- Soft end for the hand crank of a car jack.
- It fits a zinc-plated steel rod of 9.525 mm. The rod's last 2 mm is upset to 11 mm, with a square end face.
- It's pushed on by hand as the last step on the crank, with no glue, and must stay on for ten years.
- The driver turns about 100 N through it, sometimes with wet hands.
- Between -30 and +60 °C in a closed tray.
- 200,000 a year.

With no glue allowed, the rod's upset end has to do the holding. The grip is a blind TPE cap, 26 mm long and 13 mm across, with a pocket near its closed end that snaps over the 11 mm head.

Bore and pocket are both 0.4 mm smaller than the steel, so the cap stays stretched and doesn't slip round. A cone at the mouth, 11.4 mm wide, leads the head in. The pocket's edges are rounded, so that the moulded cap can be stripped off its core.

It's injection moulded, with 0.5° of draft outside and a 2 mm end wall with a rounded rim. The side wall is about 1.8 mm along most of the rod. It thins to 1 mm round the pocket and 0.8 mm at the mouth, which are the places to watch for splitting.

CAD program (CadQuery, mm):

```python
"""Grip."""

import cadquery as cq

ROD_D = 9.525
GRIP_D, GRIP_L, GRIP_END, GRIP_DRAFT = 13, 26, 2, 0.5
GRIP_STRETCH, BARB, BARB_R = 0.4, (11, 2), 0.7  # the grip is stretched over the rod and catches behind its upset end


def grip_bore():
    barb = (
        cq.Workplane("XY", origin=(0, 0, GRIP_L - GRIP_END - BARB[1]))
        .circle((BARB[0] - GRIP_STRETCH) / 2)
        .extrude(BARB[1])
        .edges("%CIRCLE")
        .fillet(BARB_R)
    )
    lead = cq.Solid.makeCone(
        (BARB[0] + GRIP_STRETCH) / 2, (ROD_D - GRIP_STRETCH) / 2, BARB[1]
    )  # leads the upset end in
    return (
        cq.Workplane("XY")
        .circle((ROD_D - GRIP_STRETCH) / 2)
        .extrude(GRIP_L - GRIP_END)
        .union(barb)
        .union(lead)
    )


grip = (
    cq.Workplane("XY")
    .circle(GRIP_D / 2)
    .extrude(GRIP_L, taper=GRIP_DRAFT)
    .faces(">Z")
    .edges()
    .fillet(GRIP_END)
    .cut(grip_bore())
)

result = grip
```
